We need the centre housing of a small rover's solid axle, 20 a year. Datum: the axle's centre, with y along the axle, x toward the rover's middle, z up.

- The differential turns about y. It is 41 mm long over its journals, and its crown wheel is Ø51.
- An axle tube enters from each side: Ø24, with a Ø28 collar 3 mm thick whose outer face lies at y = ±40. The tubes carry the differential's bearings and go in after it.
- A suspension bracket bolts against each face at y = ±40 with M4 at (x, z) = (25, −8) and (25, 9).
- The gear plate sits on x = 33: spigot Ø24 × 4.9, M3 at (y, z) = (±17, ±14).
- A domed cover closes x = −17, M3 at (±30, ±16).

In a 3 g bump the axle bends with 17 N m. Stay between z = −40, for ground clearance, and z = 35, under the motor. Expect dust and knocks.

The differential has to go in before the tubes, so the housing is a box open toward the cover. Its pocket is 44 mm wide for the 41 mm differential and 55 mm high for the Ø51 crown wheel, leaving 2 mm above and below. It stops at x = 27, which leaves a 6 mm floor for the gear plate's spigot and M3 threads.

I mill it from 6061-T6 block and anodise it; 20 a year don't pay for a casting pattern. Both Ø24 tube seats are bored in line, because they set the differential's bearings. A 3 mm recess at each end takes the tube's collar, so the bracket traps it.

Top and bottom walls are 3.5 mm thick and 50 mm deep, about 58 mm apart. At 17 N m they see roughly 2 MPa, so machining and threads set the walls. The outline falls from z = ±31 to ±17 at the ends, and behind the cover's threads the outer corners are cut away to save weight.

CAD program (build123d, mm):

```python
"""Axle housing."""

from build123d import *

EDGE = 0.3  # lead-in
THROUGH = 400
HOUSING_Y, HOUSING_Z, HOUSING_CROWN_Y, HOUSING_END_Z = 40, 31, 20, 17
HOUSING_OUT, HOUSING_IN = -17, 33
WAIST_FROM, WAIST_Y, WAIST_HALF = -5, 25, 16  # behind the cover's threads the housing follows its pocket and its tube seats
POCKET_W, POCKET_H, POCKET_R, POCKET_FLOOR = 44, 55, 6.5, 27
COVER_SCREWS = [(y, z) for y in (-30, 30) for z in (-16, 16)]
TUBE_SEAT_D = 24
TUBE_COLLAR_D = 28
TUBE_COLLAR = 3
BRACKET_BOLTS = [(25, -8), (25, 9)]
SPIGOT_D = 24
PLATE_SCREWS = [(y, z) for y in (-17, 17) for z in (-14, 14)]
TOP = (Align.CENTER, Align.CENTER, Align.MAX)


def outline(points, radius=0, plane=Plane.XY):
    """A sketch through points; a point's third number is its own corner radius."""
    with BuildSketch(plane) as sketch:
        Polygon(*[p[:2] for p in points], align=None)
        for p in points:
            if r := p[2] if len(p) > 2 else radius:
                fillet(sketch.vertices().sort_by_distance((*p[:2], 0))[0], r)
    face = sketch.sketch.face()
    return face if face.normal_at().dot(plane.z_dir) > 0 else -face


def mirrored(points):
    """The right half of an outline, completed about its second axis."""
    return [*points, *[(-p[0], *p[1:]) for p in reversed(points)]]


def holes(d, points, depth=THROUGH, plane=Plane.XY):
    """Holes in the part that is being built, at points of a plane and square to it."""
    with Locations(*[plane.location * Pos(*p) for p in points]):
        Hole(d / 2, depth)


def lead_in(d, plane, at=(0, 0)):
    """The chamfer at the mouth of a bore that opens in a plane, toward its normal."""
    with Locations(plane.location * Pos(*at)):
        Cone(d / 2 - EDGE, d / 2 + EDGE, 2 * EDGE, align=TOP, mode=Mode.SUBTRACT)


def grid(centre, pitch):
    return [(centre[0] + i * pitch[0] / 2, centre[1] + k * pitch[1] / 2) for i in (-1, 1) for k in (-1, 1)]


SIDE = Plane.XZ  # sketches seen from the rover's left: (x, z)
FAR_SIDE = Plane.ZX


def housing_outline(x, reach=HOUSING_Y):
    end = HOUSING_END_Z + (HOUSING_Y - reach) * (HOUSING_Z - HOUSING_END_Z) / (HOUSING_Y - HOUSING_CROWN_Y)
    return outline(mirrored([(HOUSING_CROWN_Y, -HOUSING_Z, 8), (reach, -end, 1), (reach, end, 1), (HOUSING_CROWN_Y, HOUSING_Z, 8)]), plane=Plane.YZ.offset(x))


with BuildPart() as housing:
    extrude(housing_outline(HOUSING_OUT), HOUSING_IN - HOUSING_OUT)
    for y, z in grid((0, 0), (2, 2)):
        corner = [(WAIST_Y, WAIST_HALF, 6.5), (HOUSING_Y + 1, WAIST_HALF), (HOUSING_Y + 1, HOUSING_Z), (WAIST_Y, HOUSING_Z)]
        extrude(outline([(y * a, z * b, *r) for a, b, *r in corner], plane=Plane.YZ.offset(WAIST_FROM)), HOUSING_IN - WAIST_FROM, mode=Mode.SUBTRACT)
    with BuildSketch(Plane.YZ.offset(HOUSING_OUT)):
        RectangleRounded(POCKET_W, POCKET_H, POCKET_R)
    extrude(amount=POCKET_FLOOR - HOUSING_OUT, mode=Mode.SUBTRACT)
    holes(TUBE_SEAT_D, [(0, 0)], plane=SIDE)
    for side in (-1, 1):
        holes(TUBE_COLLAR_D + 0.4, [(0, 0)], TUBE_COLLAR, SIDE.offset(side * HOUSING_Y))
        holes(4, BRACKET_BOLTS, 12, SIDE.offset(side * HOUSING_Y))
    for face in (SIDE, FAR_SIDE):
        lead_in(TUBE_SEAT_D, face.offset(HOUSING_Y - TUBE_COLLAR))
    holes(SPIGOT_D, [(0, 0)], 8, Plane.YZ.offset(HOUSING_IN))
    lead_in(SPIGOT_D, Plane.YZ.offset(HOUSING_IN))
    holes(3, PLATE_SCREWS, 8, Plane.YZ.offset(HOUSING_IN))
    holes(3, COVER_SCREWS, 10, Plane.YZ.offset(HOUSING_OUT))

result = housing.part
```
